A robot's hood has a shallow slot in its lower edge at the front, rear and right side, up to 320 mm wide. Behind each we need a piece that hides the inside. At the front it also holds a sensor, at the right it anchors the hood, and at the rear it does both. One design for all three places, 450 a year.

Measure from the shelf that it stands on and from the slot's centre line. The visible face stands 194 mm from the robot's middle; the shelf has M4 threads 15 mm behind that face, 120 mm either side. The slot's top edge is 26 mm above the shelf. Sensors fix from behind with M3 screws 13 mm up, either 16 or 45 mm apart. The hood's lugs bolt on from outside with M4 screws, also 13 mm up, 80 mm either side. A blow on the stop button can push 250 N through the two lugs. Shoppers look straight at it.

Hiding, holding and anchoring all ask for an upright face on a foot, so this is a plain angle, laser-cut and bent from 2 mm aluminium 5052-H32. Black powder coat makes it vanish behind the slot.

It is 330 mm long and 32 mm high. That covers the widest slot by 5 mm at each end and stands 6 mm above the slot's top edge, so nobody standing by sees over it. The 24 mm foot points inward and takes two M4 screws.

Both pairs of sensor holes are cut in every piece, as are the two holes for pressed-in M4 nuts that take the hood's screws. The spare holes cost almost nothing, and one part number fits all three places.

The blow puts 125 N on each lug, 13 mm up. If only 40 mm of the sheet resists it, the bend sees about 60 MPa, roughly a third of this alloy's yield.

The part in CadQuery (millimetres):

```python
"""Slot liner. Black angle behind a slot of the hood; it takes a sensor and the hood's screws."""

import cadquery as cq


def pair(half, middle=0):
    return [middle - half, middle + half]


CLEAR = {3: 3.4, 4: 4.5, 5: 5.5, 6: 6.6, 8: 9}
CLINCH = {4: (5.4, 7.9, 2), 6: (8.7, 11, 4)}  # shank, body and height of self-clinching nuts
WALL = 3
SHELL_TOP = 632
SHEET = 2
SHELF_TOP = SHELL_TOP - WALL
LINER_L = 330
LINER_H = 32
LINER_FOOT = 24
LINER_SCREW = (120, 15)
SLOT_Z = 642
LUG_AT = 80
TOF_HOLES = 16
DEPTH_HOLES = 45


def drill(plane, points, d, deep):
    """Cutters for holes of this depth, from the named plane towards +z or -y of its normal."""
    return cq.Workplane(plane).pushPoints(points).circle(d / 2).extrude(deep)


z = SLOT_Z - SHELF_TOP
liner = (
    cq.Workplane("YZ")
    .moveTo(0, LINER_H)
    .lineTo(0, 2 * SHEET)
    .tangentArcPoint((2 * SHEET, 0), relative=False)
    .lineTo(LINER_FOOT, 0)
    .lineTo(LINER_FOOT, SHEET)
    .lineTo(2 * SHEET, SHEET)
    .tangentArcPoint((SHEET, 2 * SHEET), relative=False)
    .lineTo(SHEET, LINER_H)
    .close()
    .extrude(LINER_L / 2, both=True)
    .cut(drill("XY", [(x, LINER_SCREW[1]) for x in pair(LINER_SCREW[0])], CLEAR[4], SHEET))
    .cut(drill("XZ", [(x, z) for x in pair(TOF_HOLES / 2) + pair(DEPTH_HOLES / 2)], CLEAR[3], -SHEET))
    .cut(drill("XZ", [(x, z) for x in pair(LUG_AT)], CLINCH[4][0], -SHEET))
)

result = liner
```
